- Front half of a hand pipe cutter's body: pipe hook, blade housing and fixed grip. 40,000 a year.
- Datum: blade bolt axis (0, 0); y toward the hook, x toward the jaw's mouth, z forward from the blade's middle plane, where the rear shell meets it.
- Blade bolt: 5.88 mm shank, 8 mm hexagon head that must not turn; 2.7 kN.
- Handle pin: 5.88 mm at (−58, −22.5); 1.2 kN. The handle's ears reach z = 12 and its horn 33 mm from the pin; it swings 42° and needs end stops.
- Holding pawl: turns about the handle pin and reaches z = 8.3; its spring's leg needs a post at (−56.2, −3).
- Pipe cradle: back through (−23.6, 73.1), (−25.9, 21.4) and (6, 5), 17 mm deep, 1.5° draft; 1.5 kN. Its lug, from (−36.5, 49.5) to (−20, 73.5), reaches z = 3.5.
- Blade: 2.5 mm thick, teeth to radius 52.5, swings 94° and needs end stops.
- 3.5 × 19 screws from the rear at (−30.7, 68), (−31.5, 55), (2.5, −63), (0.3, −138), heads seated at z = −7. Rear spigots, 7 × 1.5 mm, surround the last two.
- A latch hooks in at (−6.6, −168.8).
- Outdoors, wet; no screws visible in front.

One piece has to hold bearings, a pipe seat, stops and a grip, so I die cast it in A380 and powder coat it, with bores, spigot sockets and blade faces masked. The parting plane is the blade's middle plane, so every inside pocket opens toward it and draws straight out.

Walls and ribs are mostly 2 mm. The hook carries the whole cut, so the wall behind the cradle is 4.5 mm and the hook's floor 3.5 mm. The cradle's nest has the cradle's own 1.5° draft, so the whole back bears.

The slot's wall runs 0.5 mm clear of the teeth, and its end is the blade's stop both ways. An 8.4 mm hexagon pocket holds the bolt's head.

The upper spigot enters a round socket. The lower socket is a slot, 0.25 mm longer each way, because the distance between spigots varies from casting to casting. The screw holes are cored 3.2 mm and end 13 mm up, so the front stays closed.

The model, in FreeCAD:

```python
"""Front shell."""

import FreeCAD as App
import Part
from FreeCAD import Vector
from math import copysign, cos, degrees, radians, sin, tan


def polar(r, angle, about=(0, 0)):
    return about[0] + r * cos(radians(angle)), about[1] + r * sin(radians(angle))


BOLT = (0, 0)
PIVOT = (-58, -22.5)
DRAFT, CORE_DRAFT, WALL, RIB, CORNER_R, ROOT_ROUND = 1.5, 3, 2, 2, 1.5, 0.8
STEP, STEP_SLOPE = 1, 55  # raised panel and grip pads
PLAY = 0.12  # of the spigots in their sockets
SHELL_HALF, SHELL_ROUND, EDGE_ROUND = 15.5, 4, 1  # thickness
SEAT = [(6, 85, 0), (-23.6, 73.1, 10), (-25.9, 21.4, 9), (6, 5, 4), (9, 11.5, 0)]
NEST = [(10, 86.6, 0), *SEAT[1:-1], (11, 15.8, 0)]  # has the cradle's own draft, so that the whole back of the cradle bears
HOOK_BACK = [(-64.5, -31.4, 0), (-67.7, -29, 4.5), (-67.7, 7, 130), (-61.9, 64.2, 24), (-30, 87.8, 75), (3.5, 92.4, 8)]
GRIP_BACK = [(35.5, 7.8, 0), (50, -27.3, 9), (7, -69.6, 45), (9.2, -128, 400), (6, -175.5, 9), (-8.2, -175.5, 0), (-8.2, -47.8, 8)]
SHELL = HOOK_BACK + SEAT + GRIP_BACK
SHELL_STOCK = HOOK_BACK + [(6.8, 82.6), (-21, 70), (-22, 24), (4, 12.2)] + GRIP_BACK  # before the nest is taken out
SHELL_BACKS, SHELL_FRONTS = [(-67, -10), (42, -8)], [(-40, -38), (22, 10)]  # a point by each run of rounded edges
PANEL = [(-36.6, -9), (60, -38), (60, 60), (-36.6, 60)]
PANEL_FADE = (12, 58)  # between these heights its step runs out
GRIP_PAD = [(-12, -86), (-12, -185), (14, -185), (14, -108)]
FLOOR = SHELL_HALF - WALL
SEAT_WALL, HOOK_FLOOR, HOOK_FROM = 4.5, SHELL_HALF - 3.5, 72  # the hook takes the whole cut
LUGS = [(-30.7, 68), (-31.5, 55)]  # above the way by which the blade comes out
GRIP_SCREWS, RIB_PITCH = [(2.5, -63), (0.3, -138)], 25
SCREWS = LUGS + GRIP_SCREWS
BOSS_D = 10.5
HUB_D = 13
SPIGOT_D, SPIGOT_H = 7, 1.5  # round the grip screws; they line the shells up
SOCKET_D, SOCKET_H = SPIGOT_D + PLAY, SPIGOT_H + 0.3
SOCKET_SLIP = 0.25  # each way: the far socket is a slot toward the near one, which takes up the castings' scatter
PILOT_D = 3.2
PILOT_DEPTH = 13
CLEAR_D = 4
HOOK_RIBS = [(LUGS[0], (-44, 81)), (LUGS[1], (-66, 48)), ((-19, 74), (-25, 89)), ((-9.5, 79), (-12.5, 93)), ((-24, 27), (-69, 22))]
GRIP_RIBS = [((-12, y), (20, y)) for y in range(GRIP_SCREWS[0][1], GRIP_SCREWS[1][1] - 1, -RIB_PITCH)]
LOW_RIBS, LOW_RIB_W = [(-26, -41), (45, -21), (-68, 4)], 2.5  # from the hub
HORN_STOPS, HORN_STOP_W = [((-38, -6), (-38, 0)), ((-34, -37), (-28, -39.5))], 6
BLADE_ROOM, GUIDE, PAWL_ROOM, PIVOT_PAD = 1.8, 1.4, 8.8, 12.3  # from the middle plane
BLADE_STOP, BLADE_STOP_W = ((43, -11.5), (42.5, -18.5)), 5
SLOT = [(-27, 74), (-25, 83), (-10, 85), (60, 85), (60, -12.3), (41.6, -11), (40.5, -17.3), (44.9, -20.4), (46.3, -26),
        (27.4, -58.7, 53), (-10.2, -52.1), (-56, -55), (-56, 18), (-40, 48), (-27, 52)]  # 0.5 clear of spine and teeth, for coat and play
PAWL_POCKET = [(-72, -13), (-61, -13), (-22, -38), (-22, -50), (-72, -50)]
HORN_ROOM = [(12, 38.7), (35, 38.7), (35, 15), (35, -7), (35, -28.7), (25.5, -28.7)]  # about the pivot; its ends stop the handle
EAR_POCKET = [(-72, -12.3), (-63.8, -19.2), *(polar(*p, PIVOT) for p in HORN_ROOM), (-33.5, -44), (-33.5, -50), (-72, -50)]
LATCH_RAMP = ((-8, -160.7), (6, -165.8))  # a rib that turns the latch out at a full squeeze
LATCH_SLOT, SLOT_HALF = [(-10, -161), (-4, -163.1), (-4, -178), (-10, -178)], 2.2
CATCH, CATCH_HALF = [(-10, -169.3), (-7.4, -170.8), (-6.3, -170.8), (-6.9, -168), (0, -168), (8, -172.5), (8, -178), (-10, -178)], 4.6  # undercut
GUIDE_D, PIVOT_PAD_D = 11, 11
POST_D = 5.5
LEG_POST = (-56.2, -3)  # for the holding pawl spring's leg; it stands outside the teeth and runs from shell to shell
CRADLE_HALF = 17
LUG = [(-20, 73.5), (-36.5, 73.5, 5), (-36.5, 49.5, 5), (-21, 49.5)]  # only keeps the cradle in its nest
LUG_TOP = 3.5
LUG_PLAY = 0.3
PIN_HOLE = 6
BORE = 6
HEX_AF = 8
HEX_TURN = -12
HEX_SEAT = SHELL_HALF - 2
HEX_PLAY = 0.2


def outline(corners):
    """A closed wire from its corners, each with a radius or none."""
    points = [Vector(c[0], c[1], 0) for c in corners]
    turns = []
    for i, p in enumerate(points):
        radius = (*corners[i], 0)[2]
        u = (points[i - 1] - p).normalize()
        v = (points[(i + 1) % len(points)] - p).normalize()
        reach = radius * (u + v).Length / (u - v).Length
        start, end = p + u * reach, p + v * reach
        arc = None
        if radius:
            middle = p + (u + v).normalize() * (radius * (2 / (u - v).Length - 1))
            arc = Part.Arc(start, middle, end).toShape()
        turns.append((start, arc, end))

    edges = []
    for (start, arc, end), after in zip(turns, turns[1:] + turns[:1]):
        if arc:
            edges.append(arc)
        edges.append(Part.makeLine(end, after[0]))
    return Part.Wire(edges)


def bar(start, end, width):
    """The outline of a rib with round ends."""
    start, end = Vector(*start), Vector(*end)
    along = (end - start).normalize() * (width / 2)
    across = Vector(-along.y, along.x, 0)
    return Part.Wire([
        Part.makeLine(start - across, end - across),
        Part.Arc(end - across, end + along, end + across).toShape(),
        Part.makeLine(end + across, start + across),
        Part.Arc(start + across, start - along, start - across).toShape(),
    ])


def offset(wire, distance):
    """A closed wire moved out all round, or in if the distance is negative."""
    return wire.makeOffset2D(distance).Wires[0]


def is_line(edge):
    return isinstance(edge.Curve, Part.Line)


def span(edge):
    """The start, middle and end of an edge."""
    first, last = edge.ParameterRange
    return [edge.valueAt(t) for t in (first, (first + last) / 2, last)]


def section(wire, z, inset):
    """The edges of a loop of lines and arcs, put at height z and moved in all round; sharp corners stay sharp."""
    loop = wire.OrderedEdges
    # start, middle and end of each edge, as complex numbers, all in one direction
    spans = [[complex(p.x, p.y) for p in span(e)] for e in loop]
    for this, after in zip(spans, spans[1:] + spans[:1]):
        if min(abs(this[0] - p) for p in after[::2]) < min(abs(this[2] - p) for p in after[::2]):
            this.reverse()
    area = sum((a.conjugate() * m + m.conjugate() * b).imag for a, m, b in spans)
    inward = 1j * inset * copysign(1, area)

    corners = []
    for (a0, m0, b0), (a, m, b) in zip(spans[-1:] + spans[:-1], spans):
        u, v = (b0 - m0) ** 2 / (b0 - a0), (m - a) ** 2 / (b - a)  # headings into and out of the corner
        u, v = u / abs(u), v / abs(v)
        corners.append(a + inward * (u + v) / (1 + (u * v.conjugate()).real))

    edges = []
    for edge, (a, m, b), start, end in zip(loop, spans, corners, corners[1:] + corners[:1]):
        middle = m + inward * (b - a) / abs(b - a)
        p, q, r = (Vector(c.real, c.imag, z) for c in (start, middle, end))
        edges.append(Part.makeLine(p, r) if is_line(edge) else Part.Arc(p, q, r).toShape())
    return edges


def rise(wire, z0, z1, taper, floor_round=0):
    """A prism from z0 up to z1, with draft."""
    ends = [section(wire, z0, 0), section(wire, z1, (z1 - z0) * tan(radians(taper)))]
    prism = Part.makeLoft([Part.Wire(end) for end in ends], True, True)
    if floor_round:
        top = max(prism.Faces, key=lambda f: f.CenterOfMass.z)
        prism = prism.makeFillet(floor_round, top.Edges)
    return prism


def pegs(places, d, z0, z1, taper):
    """Round bosses or holes, d across at z0, that narrow toward z1."""
    r0, r1 = d / 2, d / 2 - abs(z1 - z0) * tan(radians(taper))
    return [Part.makeCone(r0, r1, abs(z1 - z0), Vector(*p, z0), Vector(0, 0, z1 - z0)) for p in places]


def side(low, high):
    """The plane or cone between an edge and the one above it."""
    a, m, b = span(low)
    c, _, d = span(high)
    if is_line(low):
        return Part.Face(Part.makePolygon([a, b, d, c, a]))
    axis = Vector(0, 0, copysign(1, (m - a).cross(b - m).z))
    first, last = low.ParameterRange
    return Part.makeLine(a, c).revolve(low.Curve.Center, axis, degrees(last - first))


def slab(corners, height, back_round, backs, fronts):
    """One side of a casting: drafted, well rounded along its backs and eased along its fronts. A point picks each run of edges."""
    low, high = (section(outline(corners), z, z * tan(radians(DRAFT))) for z in (0, height))
    faces = [Part.Face(Part.Wire(end)) for end in (low, high)]
    faces += [side(*pair) for pair in zip(low, high)]
    part = Part.Solid(Part.Shell(faces))
    for points, radius in ((backs, back_round), (fronts, EDGE_ROUND)):
        edges = part.Edges
        picked = []
        for p in points:
            spot = Part.Vertex(*p, height)
            picked.append(min(edges, key=lambda e: e.distToShape(spot)[0]))
        part = part.makeFillet(radius, picked)
    return part


def field(body, corners, face):
    """The part of a thicker body that stands on a face as a raised field with sloping sides."""
    reach = SHELL_ROUND + STEP
    foot = Part.Wire(section(outline(corners), 0, -reach * tan(radians(STEP_SLOPE))))
    return rise(foot, face - reach, face + reach, STEP_SLOPE).common(body)


def shell_blank():
    """The outside of a shell."""
    low, high = (slab(SHELL_STOCK, h, SHELL_ROUND, SHELL_BACKS, SHELL_FRONTS) for h in (SHELL_HALF, SHELL_HALF + STEP))
    fade = Part.makeBox(400, 400, 10, Vector(-200, -200, 0))
    fade.Placement = App.Placement(
        Vector(0, PANEL_FADE[1], SHELL_HALF),
        App.Rotation(Vector(0, 0, 1), Vector(0, STEP, PANEL_FADE[1] - PANEL_FADE[0])),
    )
    return (
        field(high, PANEL, SHELL_HALF)
        .cut(fade)
        .fuse(low)
        .fuse(field(high, GRIP_PAD, SHELL_HALF))
    )


def pockets_between(face, walls):
    """The faces that walls, given by their outlines, leave of a face."""
    return face.cut([Part.Face(wall) for wall in walls]).Faces


def shell():
    """What both shells have in common."""
    up = Vector(0, 0, 1)
    hub = Part.makeCircle(HUB_D / 2, Vector(*BOLT, 0), up)
    walls = [
        offset(outline(NEST), SEAT_WALL),
        *[Part.Wire(Part.makeCircle(BOSS_D / 2, Vector(*p, 0), up)) for p in SCREWS],
        Part.Wire(hub.rotated(Vector(*BOLT, 0), up, 90)),  # its seam lies within the wall of the nest
        *[bar(*rib, RIB) for rib in (*HOOK_RIBS, *GRIP_RIBS, LATCH_RAMP)],
        bar(*BLADE_STOP, BLADE_STOP_W),
    ]
    inside = Part.Face(offset(outline(SHELL), -WALL))
    *cells, bay = sorted(pockets_between(inside, walls), key=lambda f: f.Area)
    cells += pockets_between(
        bay, [bar(BOLT, end, LOW_RIB_W) for end in LOW_RIBS] + [bar(*stop, HORN_STOP_W) for stop in HORN_STOPS]
    )
    bay, *cells = (offset(offset(pocket.OuterWire, -CORNER_R), CORNER_R) for pocket in (bay, *cells))
    lug_room = offset(outline(LUG), LUG_PLAY)

    part = shell_blank().cut(rise(outline(NEST), 0, CRADLE_HALF, DRAFT))
    for cell in cells:
        part = part.cut(rise(cell, 0, HOOK_FLOOR if cell.CenterOfMass.y > HOOK_FROM else FLOOR, CORE_DRAFT, ROOT_ROUND))
    part = part.cut(rise(bay, 0, PAWL_ROOM, CORE_DRAFT))
    for room, depth in ((SLOT, BLADE_ROOM), (PAWL_POCKET, PAWL_ROOM), (EAR_POCKET, FLOOR), (LATCH_SLOT, SLOT_HALF), (CATCH, CATCH_HALF)):
        part = part.cut(rise(outline(room), 0, depth, CORE_DRAFT))
    return (
        part.cut(rise(lug_room, 0, LUG_TOP, DRAFT))
        .fuse(pegs([BOLT], GUIDE_D, BLADE_ROOM, GUIDE, CORE_DRAFT))
        .fuse(pegs([PIVOT], PIVOT_PAD_D, FLOOR, PIVOT_PAD, CORE_DRAFT))
        .fuse(pegs([LEG_POST], POST_D, FLOOR, 0, CORE_DRAFT))
        .cut(Part.makeCylinder(BORE / 2, SHELL_HALF + STEP, Vector(*BOLT, 0)))
        .cut(Part.makeCylinder(PIN_HOLE / 2, SHELL_HALF, Vector(*PIVOT, 0)))
    )


near, far = GRIP_SCREWS[0], Vector(*GRIP_SCREWS[1], 0)
slip = (far - Vector(*near, 0)).normalize() * SOCKET_SLIP
pocket = outline([polar((HEX_AF / 2 + HEX_PLAY) / cos(radians(30)), HEX_TURN + 60 * i) for i in range(6)])

result = (
    shell()
    .cut(rise(pocket, HEX_SEAT, SHELL_HALF + STEP, -DRAFT))
    .cut(pegs([near], SOCKET_D, 0, SOCKET_H, DRAFT))
    .cut(rise(bar(far - slip, far + slip, SOCKET_D), 0, SOCKET_H, DRAFT))
    .cut(pegs(SCREWS, CLEAR_D + 0.2, 0, LUG_TOP, DRAFT))
    .cut(pegs(SCREWS, PILOT_D, LUG_TOP, PILOT_DEPTH, 1))
    .removeSplitter()
)
Part.show(result)
```
